Two side plates, inner faces 330 mm apart, need holding at their distance in two places; one part should serve both. Each plate is 10 mm thick with 5.5 mm holes. Measured forward from the drive axle and up from the floor, they are at (-105, 78) and (14, 54).

At the front place the bottom plate's top is at height 44. The rear place is tighter. A toothed belt runs past each end, 144 to 159 mm from the robot's middle, and its lower run has its teeth 7 mm below your axis. From 134 mm outward there is also a motor mount, its front face at -116, which must be able to slide 6 mm forward.

The wheel loads put up to 120 N of push or pull on each tie. We need 20 a year.

A round bar with a thread in each end does this, and it needs only end work. I use 16 mm aluminium 6061, 330 mm long, left as drawn over its middle. At the front place it clears the bottom plate by 2 mm.

A full 16 mm bar would foul the belt at the rear place, since its radius of 8 is more than the 7 mm to the teeth. So the last 33 mm at each end are turned to 10 mm, behind a short cone. That leaves 2 mm to the teeth. It also puts the bar's rear side at -110, exactly where the motor mount ends its 6 mm slide.

Each end is tapped M5, 12 mm deep. Around the thread 59 mm² remain, so 120 N gives 2 MPa. Both ends are alike, so one lathe program cuts them and the tie can't be fitted the wrong way round.

CAD program (build123d, mm):

```python
"""Cross tie. z runs along it, across the robot, with 0 at the robot's middle. Its ends are slim, to pass between the runs of the belt and leave the motor mount its travel."""

from math import radians, tan
from build123d import *

pitch = {3: 0.5, 4: 0.7, 5: 0.8, 6: 1.0}
thread_depth = {"deck": 13, "bottom": 6.5, "rear": 11, "tie": 12, "rail": 10, "mount": 15, "axle": 15, "post": 14, "cassette": 11, "handle": 12, "leg": 12, "skid": 14}
lead_in = 0.5
sides = (-1, 1)  # right, left
side_t = 10
side_y = 175
box_y = side_y - side_t
tie_d, tie_end_d, tie_end = 16, 10, 33


def half_section(*points):
    """A section (r, z) to revolve about z."""
    with BuildSketch(Plane.XZ) as section:
        Polygon(*points, align=None)
    return section.sketch


def drilled_depth(d, depth):
    return depth + 3 * pitch[d]


def tapped(d, depth):
    """A blind tapped hole, from z = 0 down."""
    core, floor = (d - pitch[d]) / 2, drilled_depth(d, depth)
    with BuildPart() as hole:
        revolve(half_section((0, 0), (d / 2, 0), (d / 2, -depth), (core, -depth), (core, -floor), (0, -floor - core / tan(radians(59)))), Axis.Z)
    return hole.part


def at(x, y, z, up=(0, 0, 1), across=None):
    """A place whose z points along up."""
    return Location(Plane((x, y, z), x_dir=across or ((0, 1, 0) if abs(up[0]) > 0.9 else (1, 0, 0)), z_dir=up))


end, bar, step = tie_end_d / 2, tie_d / 2, box_y - tie_end
half = [(bar, step - (bar - end)), (end, step), (end, box_y - lead_in), (end - lead_in, box_y), (0, box_y)]
with BuildPart() as tie:
    revolve(half_section(*[(r, -z) for r, z in reversed(half)], *half), Axis.Z)
    with Locations(*[at(0, 0, s * box_y, (0, 0, s)) for s in sides]):
        add(tapped(5, thread_depth["tie"]), mode=Mode.SUBTRACT)

result = tie.part
```
